Each track of a 400 kg mower runs on three rollers and a front idler, whose M20 axle bolts are held at both ends. This is the inner support; 600 are needed a year. Take the front roller's axle as datum. The other two are 240 and 480 mm behind it at the same height. The idler's axle is 187 ahead and 33 higher; it must draw back 50 mm and come out forward. A top plate lies 84 above the datum, from 225 ahead to 546 behind. Two 5 mm webs from the hull, 85 ahead of the datum and 160 behind it, end on this piece's inner face and are welded to it, down to 70 below the top plate. The track's inner face runs 57 below and climbs behind the last roller. Wheel stacks are 100 wide and go into a gap of 101 between this piece and the outer support, and the bolts then close the gap. One axle may carry 4 kN, half of it here. Mud and stones get everywhere.

The piece has to hold four axles in line, yet give half a millimetre when the bolts are tightened. A flat 5 mm plate of S235, laser-cut and welded along its top edge and to the two webs, does that. At the rear roller, 320 mm from the nearest web, about 0.8 kN bends it 0.5 mm over the 84 mm from weld to axle. A plate twice as thick would need eight times that. The other two rollers have a web 85 and 80 mm to the side, which holds the plate like a second welded edge: they need more, 2 to 3 kN, and an M20 bolt pulls many times as much.

At 2 kN the bolt bears on 20 x 5 mm with 20 MPa.

The rollers get 21 mm holes. The idler gets a 21 mm slot, open at the front, whose end leaves 9 mm beyond the drawn-back position. The lower edge is 35 mm below the roller axles, 22 clear of the track, and the rear edge slopes where the track climbs. Edges are broken 0.3 mm so that the coating holds on them.

The model, in build123d:

```python
"""Frame cheek. x runs to the rear and z up from the ground; the front roller's axle, the brief's datum, is at x = 310, z = 81."""

import math
from build123d import *

CLEAR = {3: 3.4, 4: 4.5, 6: 6.6, 8: 9, 10: 11, 12: 13, 20: 21}  # clearance holes, by thread
EDGE_BREAK = 0.3  # brushed onto the blanks of plates that are too long for the tumbler, at the bench
TRACK_T = 14
TREAD_H = 10
IDLER_R, ROLLER_R = 90, 57
IDLER = (123, TRACK_T + TREAD_H + IDLER_R)  # where the track is tight; it draws back 50 mm, which gives 98 mm of slack
ROLLERS = [(x, TRACK_T + TREAD_H + ROLLER_R) for x in (310, 550, 790)]
FRAME_T = 5
FRAME_TOP, FRAME_LOW = 170, 46
FRAME_FRONT, FRAME_REAR, FRAME_HEEL = 85, 856, 818
IDLER_SLOT_END = 182


def rounded(points, closed=True):
    """Lines through the points; a third number rounds that corner."""
    spots, edges, ends = [Vector(p[0], p[1]) for p in points], [], []
    for k, (p, here) in enumerate(zip(points, spots)):
        if len(p) > 2 and p[2]:
            back, on = (spots[k - 1] - here).normalized(), (spots[(k + 1) % len(spots)] - here).normalized()
            half = math.acos(back.dot(on)) / 2
            a, b = here + back * (p[2] / math.tan(half)), here + on * (p[2] / math.tan(half))
            ends.append((a, b, Edge.make_three_point_arc(a, here + (back + on).normalized() * (p[2] / math.sin(half) - p[2]), b)))
        else:
            ends.append((here, here, None))
    for k, (_, b, arc) in enumerate(ends):
        edges += [arc] if arc else []
        following = ends[(k + 1) % len(ends)][0]
        if (closed or k + 1 < len(ends)) and (following - b).length > 1e-6:
            edges.append(Edge.make_line(b, following))
    return edges


def outline(points):
    """The face inside the points."""
    area = sum(a[0] * b[1] - a[1] * b[0] for a, b in zip(points, points[1:] + points[:1]))
    return Face(Wire(rounded(points if area > 0 else points[::-1])))


def cut_edges(plate, t):
    """The sharp edges along both faces of a cut plate, but for those of round holes."""
    faces = {}
    for face in plate.faces():
        for edge in face.edges():
            if not edge.is_closed and abs(edge.length - t) > 0.01:
                faces.setdefault(edge, []).append(face.normal_at(edge @ 0.5))
    return [edge for edge, normals in faces.items() if abs(normals[0].dot(normals[-1])) < 0.5]


def side_view(y=0):
    """A sketch plane at y whose axes are x and z; an extrusion from it runs toward -y."""
    return Plane.XZ.offset(-y)


def frame_side(top):
    """The outer plate and the cheek, with the axles' holes."""
    with BuildSketch() as plate:
        add(outline([(FRAME_FRONT, top), (FRAME_FRONT, FRAME_LOW, 38), (FRAME_HEEL, FRAME_LOW, 25), (FRAME_REAR, FRAME_TOP - 22), (FRAME_REAR, top)]))
        with Locations(*ROLLERS):
            Circle(CLEAR[20] / 2, mode=Mode.SUBTRACT)
        with Locations((FRAME_FRONT, IDLER[1])):
            SlotCenterToCenter(2 * (IDLER_SLOT_END - FRAME_FRONT), CLEAR[20], mode=Mode.SUBTRACT)
    return plate.sketch


brushed = True

with BuildPart() as cheek:
    with BuildSketch(side_view()):
        add(frame_side(FRAME_TOP - FRAME_T))
    extrude(amount=FRAME_T / 2, both=True)
    if brushed:
        chamfer(cut_edges(cheek, FRAME_T), EDGE_BREAK)

result = cheek.part
```
